- First gear of a toy's drive, fixed on the motor's shaft. It turns a crown gear at right angles, 3 to 1.
- Datum: the front of the motor's can, on the shaft's axis.
  - Shaft: 2 mm, knurled, ends at 9.5 mm.
  - Motor's boss: to 1.6 mm.
  - Crown gear: acetal, 27 teeth to suit module 0.5. Its axis crosses at 16 mm, and its teeth stand 6.6 to 7.5 mm from that axis.
  - The crown's tooth tips lie 1.9 mm from the shaft's axis, and the floor between them 3.1 mm.
- Load: 1.8 mN m at stall; 6,250 rpm.
- It must not creep loose on the shaft. 50,000 a year.

Three to one against 27 teeth means 9 teeth. So few would be undercut, so I shift the profile outward by 0.4 of the module. Cut short by 0.15 of the module, the tips then stand at 2.88 mm and clear the crown's floor by 0.2 mm; the roots at 1.83 mm just clear its tips.

Under the tooth gaps only 0.84 mm of wall is left round the bore, which is thin for a lasting press fit. A plain hub, 4.6 mm across and 3 mm long, therefore sits behind the teeth and bears most of the grip with a 1.3 mm wall. The bore is 1.97 mm, 0.03 mm tight, and the shaft's knurl bites into it.

The teeth are 3.6 mm long, far more than the crown's ring, so the press depth need not be exact. At stall they carry 1.8 / 2.25 = 0.8 N. PA6 stretches over the shaft without splitting and runs well on acetal.

The part in CadQuery (millimetres):

```python
"""Pinion. Its teeth stand on z = 0, its hub lies below, toward the motor. Once it is pressed on, z = 0 lies 7.1 mm in front of the motor's can."""

import math
import cadquery as cq

MOTOR_SHAFT = (2, 9.5)
PINION_TEETH = 9
MODULES = (0.5, 0.5, 0.8)
SHIFT = 0.4
BACKLASH = 0.06
PINION_W = 3.6
PINION_HUB = (4.6, 3)  # a plain ring, which bears most of the press
PINION_TIGHT = 0.03


def polar(r, angle):
    return r * math.cos(math.radians(angle)), r * math.sin(math.radians(angle))


def teeth(module, count, shift):
    """Involute teeth of 20 degrees, the first on +x."""
    pressure = math.radians(20)
    pitch = module * count / 2
    base, root, tip = pitch * math.cos(pressure), pitch - module * (1.25 - shift), pitch + module * (1 + shift - (0.15 if shift > 0 else 0))
    involute = lambda a: math.tan(a) - a
    at_pitch = (module * (math.pi / 2 + 2 * shift * math.tan(pressure)) - BACKLASH) / 2 / pitch + involute(pressure)
    half = lambda r: math.degrees(at_pitch - involute(math.acos(min(1, base / r))))
    start = max(root, base)
    middle = (start + tip) / 2
    outline = cq.Workplane("XY").moveTo(*polar(start, -half(start)))
    for k in range(count):
        a, b = k * 360 / count, (k + 1) * 360 / count
        outline = (
            outline.threePointArc(polar(middle, a - half(middle)), polar(tip, a - half(tip)))
            .lineTo(*polar(tip, a + half(tip)))
            .threePointArc(polar(middle, a + half(middle)), polar(start, a + half(start)))
        )
        floor = [polar(root, a + half(root) + 2), polar(root, b - half(root) - 2)] if start > root + 0.05 else []
        for point in [*floor, polar(start, b - half(start))]:
            outline = outline.lineTo(*point)
    return outline.close()


bore = (MOTOR_SHAFT[0] - PINION_TIGHT) / 2
hub = cq.Workplane("XY").circle(PINION_HUB[0] / 2).extrude(-PINION_HUB[1])

result = (
    teeth(MODULES[0], PINION_TEETH, SHIFT)
    .extrude(PINION_W)
    .union(hub)
    .cut(cq.Workplane("XY").circle(bore).extrude(2 * PINION_W, both=True))
    .faces("<Z")
    .edges()
    .chamfer(0.3)
)
```
